The top half of a serving robot's head. Datum: the head's centre; x forward, z up.

- It meets the lower half at z = 0, where the outline is 196 x 262 mm with 50 mm corners. The lower half has a locating lip inside, 3 mm from the outer face and 4 mm high. It runs round the back and sides and ends at x = 57; the front has none.
- A frame's top face lies at z = 28, with holes for M3 screws from below at (±52, ±84). The shell is held there; no screw may show.
- Electronics on the frame reach z = 40, and the two cables that arch over to them about z = 47.
- A visor 13 mm high and 2 mm thick runs across the front at z = 0 and 53 degrees round both front corners. Cameras look through it, 24 to 81 mm to each side.
- A round light, the eye, 30 mm wide, sits in the middle of the front. It is 20 mm long and stands 2 mm proud; from 12 mm behind its face it is 27.5 mm wide.
- Guests touch it; it is wiped daily. 100 a year.

The shell has a curved outside with posts, a recess and a light seat inside. At 100 a year I print it in PA12 powder, which needs no mould and no draft, then smooth and paint it.

The wall is 2.5 mm. It rises to z = 55, well above the electronics, with 35 mm edges that are pleasant to touch and easy to wipe. Its inner face, at z = 52.5, clears the cables by about 5 mm.

Four 9 mm posts hang from the roof to the frame at z = 28. Their 4 mm holes take melted-in M3 inserts, so the screws come from below and stay hidden. A hand pressing on top loads the frame through these posts.

At the front, the upper half of the visor's recess is 2 mm deep, with 0.3 mm of play above. The wall is thickened inwards there, so 3 mm remain behind the visor. Slits open the cameras' view, and a half-round seat with 0.5 mm of play takes the light. The plain inner wall leaves 0.5 mm to the lower half's lip. The thickened wall starts at x = 58, 1 mm ahead of the lip's ends.

The part in FreeCAD (millimetres):

```python
"""Upper shell."""

import math
import FreeCAD as App
import Part
from FreeCAD import Vector

SHEET_T = 3
COVER_PLAY = 0.3
PRINT_PLAY = 0.5  # across a seat in a printed piece
HEAD_W = 262
HEAD_H = 110
HEAD_EDGE = 35
HEAD_D, HEAD_CORNER, HEAD_WALL = 196, 50, 2.5
VISOR_H, VISOR_T, VISOR_WRAP = 13, 2, 53
EYE_D = 30
EYE_PROUD = 2
EYE_L = 20
EYE_STEP = (27.5, 12)
HEAD_BOSS = (52, 84)
HEAD_BOSS_D = 11
FRAME_Z = 25
UP = Vector(0, 0, 1)
BACK = Vector(-1, 0, 0)
LEFT = Vector(0, 1, 0)
SIDES = (1, -1)


def four(x, y):
    return [(x, y), (-x, y), (-x, -y), (x, -y)]


def on(z, places):
    return [Vector(x, y, z) for x, y in places]


def block(x0, x1, y0, y1, z0, z1):
    corner = Vector(min(x0, x1), min(y0, y1), min(z0, z1))
    return Part.makeBox(abs(x1 - x0), abs(y1 - y0), abs(z1 - z0), corner)


def cylinders(points, way, d, height):
    return [Part.makeCylinder(d / 2, height, p, way) for p in points]


HEAD_BOSSES = four(*HEAD_BOSS)


def head_prism(z, inset=0.0):
    """The head's outline, upright from -z to z."""
    x, y = HEAD_D / 2 - inset, HEAD_W / 2 - inset
    prism = block(-x, x, -y, y, -z, z)
    upright = [e for e in prism.Edges if e.BoundBox.ZLength > z]
    return prism.makeFillet(HEAD_CORNER - inset, upright)


def head_body(inset=0.0):
    body = head_prism(HEAD_H / 2 - inset, inset)
    rims = [e for e in body.Edges if abs(e.CenterOfMass.z) > HEAD_H / 2 - inset - 0.01]
    return body.makeFillet(HEAD_EDGE - inset, rims)


def visor_section(z, start, wrap, outer=0.0, inner=VISOR_T):
    """The left half of the visor, from y = start round the head's corner by the angle wrap."""
    cx, cy = HEAD_D / 2 - HEAD_CORNER, HEAD_W / 2 - HEAD_CORNER

    def corner(inset, angle):
        r, a = HEAD_CORNER - inset, math.radians(angle)
        return Vector(cx + r * math.cos(a), cy + r * math.sin(a), z)

    out = [corner(outer, a) for a in (0, wrap / 2, wrap)]
    back = [corner(inner, a) for a in (wrap, wrap / 2, 0)]
    out_start = Vector(HEAD_D / 2 - outer, start, z)
    back_start = Vector(HEAD_D / 2 - inner, start, z)
    edges = [
        Part.LineSegment(out_start, out[0]).toShape(),
        Part.Arc(*out).toShape(),
        Part.LineSegment(out[2], back[0]).toShape(),
        Part.Arc(*back).toShape(),
        Part.LineSegment(back[2], back_start).toShape(),
        Part.LineSegment(back_start, out_start).toShape(),
    ]
    return Part.Face(Part.Wire(edges))


def head_shell():
    """The shell with a belt behind the visor, its recess, the cameras' slit and the eye's seat."""
    belt = head_prism(VISOR_H, 1).cut(head_prism(VISOR_H + 1, 2 * HEAD_WALL))
    belt = belt.common(block(HEAD_D / 2 - HEAD_CORNER + 10, HEAD_D, -HEAD_W, HEAD_W, -HEAD_H, HEAD_H))

    recess = visor_section(-VISOR_H / 2 - COVER_PLAY, 0, VISOR_WRAP + 0.7, -1).extrude(UP * (VISOR_H + 2 * COVER_PLAY))
    recess = recess.fuse(recess.mirror(Vector(0, 0, 0), LEFT)).removeSplitter()

    shell = head_body().cut(head_body(HEAD_WALL))
    shell = shell.fuse(belt).removeSplitter()
    shell = shell.cut(recess)
    shell = shell.multiFuse(cylinders([Vector(HEAD_D / 2 - VISOR_T, 0, 0)], BACK, EYE_D + 6, EYE_STEP[1] - 2)).removeSplitter()
    for side in SIDES:
        shell = shell.cut(block(HEAD_D / 2 - 10, HEAD_D / 2, side * 24, side * (HEAD_W / 2 - HEAD_CORNER), 1.5 - VISOR_H / 2, VISOR_H / 2 - 1.5))
    front = [Vector(HEAD_D / 2, 0, 0)]
    shell = shell.cut(cylinders(front, BACK, EYE_D + PRINT_PLAY, EYE_STEP[1] - EYE_PROUD))
    shell = shell.cut(cylinders(front, BACK, EYE_STEP[0] + PRINT_PLAY, EYE_L))
    return shell


seat = FRAME_Z + SHEET_T
part = head_shell().common(block(-HEAD_D, HEAD_D, -HEAD_W, HEAD_W, 0, HEAD_H))
part = part.multiFuse(cylinders(on(seat, HEAD_BOSSES), UP, HEAD_BOSS_D - 2, HEAD_H / 2 - 1 - seat))
part = part.cut(cylinders(on(seat, HEAD_BOSSES), UP, 4, 10))

result = part.removeSplitter()
Part.show(result)
```
